At the end of a robot hand's left tine, this pad supports a 300 mm wafer's far edge and stops it when a pusher slides it home. It should also hold the edge down, and drain static into the tine's bare metal.

Datum: middle of the tine's upper end edge, x away from the robot, y outward, in mm. The tine is 21 wide, 2 thick at its end. Pins, 1.98 in diameter and 1 high, stand at (−5.5,7.5) and (−3,3). M2 threads at (−12,7.5) and (−3,−2) take M2 × 4 countersunk screws, to enter by 2.

The held wafer is 0.775 thick, its axis at (−122.5,−99), its underside 0.93 up. It lands up to 4.5 short and touches only by its bevel. The push here is 6 N, at 41° from x.

The pad slides between wafers: stay below 3 high, and keep the metal end from striking one. Wafers reach 80 °C. 200 a year.

Antistatic PEEK does both the touching and the draining. The seat is flat, 7 mm long against the 4.5 mm needed, and rises outward at 5°, so the wafer's face stays clear of it. The backstop is square to the seat and so leans 5° over the edge: 6 N × sin 5° presses the wafer down with 0.5 N. It is 0.85 mm high, just past the wafer's top, with a steep lead-in above.

Both faces are flat, so the round edge meets them at their middles, and one end mill cuts them together with the pad tilted 5°. Beside the seat, two facets fall away at 4°.

The pad is 2 mm high, which sets the screw heads flush with 2 mm of thread below. Both screws sit behind the backstop. A 1.5 mm lip hangs over the tine's end, so plastic meets a stray wafer first, and the top is bevelled at nose and back to slide under one. A round hole and a slot take the pins.

The part in OpenSCAD (millimetres):

```openscad
// Tip pad left.

$fn = 96;

WAFER_D = 300;  // SEMI M1: 300 +-0.2, 0.775 thick
POCKET_R = WAFER_D / 2 + 0.75;  // wafer pocket 300
TINE_T = 2;
// passes FOUP shelves whose tips are 250 apart
HALF_WIDTH = 109.5;
TINE_W = 21;
TINE_END = 123.5;
TINE_R = 1;
M2_CLEAR = 2.2;
M2_SINK = 4.4;
PIN_D = 2;
// a pad takes its first pin in a round hole, its second in a slot
PIN_HOLE_DEPTH = 1.3;
PIN_SLOT_L = 2.4;
STOP_BEARING = 41;  // of a backstop's middle, from the centre line
TIP_AT = [TINE_END, HALF_WIDTH - TINE_W / 2];
TIP_H = 2;
TIP_BACK = -20;
TIP_FRONT = 2;
LIP_T = 1.5;
TIP_SCREWS = [[-12, 7.5], [-3, -2]];
TIP_PINS = [[-5.5, 7.5], [-3, 3]];
BEVEL_W = 2.5;
NOSE_BEVEL_ANGLE = 20;
BACK_BEVEL_ANGLE = 30;
// beside the seat, two facets fall away to the pad's edges
SEAT_L = 7;
SEAT_W = 15;
FACET_ANGLE = 4;
SEAT_LAND = 0.35;  // in place of a feather edge
SEAT_ANGLE = 5;  // the seat rises, and the backstop leans over the rim, by this angle
// the backstop reaches past the wafer's top; over it a steep lead-in opens
STOP_H = 0.85;
LEAD_ANGLE = 30;
SEAT_H = SEAT_LAND + SEAT_L * tan(SEAT_ANGLE);
eps = 0.01;

function rise(run, angle) = run * tan(angle);

fall = rise(TINE_W - SEAT_W / 2, FACET_ANGLE);

// on the left pad: +x away from the wafer
module at_stop() {
    translate([-TIP_AT.x, -TIP_AT.y])
        rotate(STOP_BEARING)
            translate([POCKET_R, 0])
                children();
}

// its origin is the middle of the backstop's foot
module at_seat() {
    at_stop()
        translate([0, 0, SEAT_H])
            rotate([0, -SEAT_ANGLE, 0])
                children();
}

module tip_pad_shape() {
    difference() {
        translate([TIP_BACK, -TINE_W / 2])
            offset(r = TINE_R) offset(delta = -TINE_R)
                square([TIP_FRONT - TIP_BACK, TINE_W]);
        at_stop()
            translate([-SEAT_L - TINE_W, -TINE_W])
                square([TINE_W, 2 * TINE_W]);
    }
}

// A round hole, and a slot that points at it.
module pin_holes(pins) {
    first = pins[0];
    second = pins[1];
    along = second - first;
    translate(first)
        circle(d = PIN_D);
    translate(second)
        rotate(atan2(along.y, along.x))
            hull()
                for (side = [-1, 1])
                    translate([side * (PIN_SLOT_L - PIN_D) / 2, 0])
                        circle(d = PIN_D);
}

module bevel(x, angle) {
    translate([x, 0, TIP_H])
        rotate([0, angle, 0])
            translate([-TINE_W / 2, -TINE_W, 0])
                cube([TINE_W, 2 * TINE_W, TIP_H]);
}

module countersunk_hole() {
    translate([0, 0, -TINE_T - eps])
        cylinder(h = TINE_T + TIP_H + 2 * eps, d = M2_CLEAR);
    translate([0, 0, TIP_H - M2_SINK / 2])
        cylinder(h = M2_SINK / 2 + eps, r1 = 0, r2 = M2_SINK / 2 + eps);
}

difference() {
    translate([0, 0, -TINE_T])
        linear_extrude(TINE_T + TIP_H)
            tip_pad_shape();

    // the lip stays, and covers the tine's end
    translate([TIP_FRONT - LIP_T - 2 * TINE_W, -TINE_W, -TINE_T - eps])
        cube([2 * TINE_W, 2 * TINE_W, TINE_T + eps]);

    // seat and facets, as far as the backstop
    at_seat()
        rotate([90, 0, 90])
            translate([0, 0, -2 * SEAT_L])
                linear_extrude(2 * SEAT_L)
                    polygon([[-TINE_W, -fall], [-SEAT_W / 2, 0], [SEAT_W / 2, 0],
                             [TINE_W, -fall], [TINE_W, TIP_H], [-TINE_W, TIP_H]]);

    // lead-in
    at_seat()
        rotate([90, 0, 0])
            linear_extrude(2 * TINE_W, center = true)
                polygon([[-eps, STOP_H], [0, STOP_H],
                         [rise(TIP_H - STOP_H, LEAD_ANGLE), TIP_H], [-eps, TIP_H]]);

    bevel(TIP_FRONT - BEVEL_W, NOSE_BEVEL_ANGLE);
    bevel(TIP_BACK + BEVEL_W, -BACK_BEVEL_ANGLE);

    for (screw = TIP_SCREWS)
        translate(screw)
            countersunk_hole();

    translate([0, 0, -eps])
        linear_extrude(PIN_HOLE_DEPTH + eps)
            pin_holes(TIP_PINS);
}
```
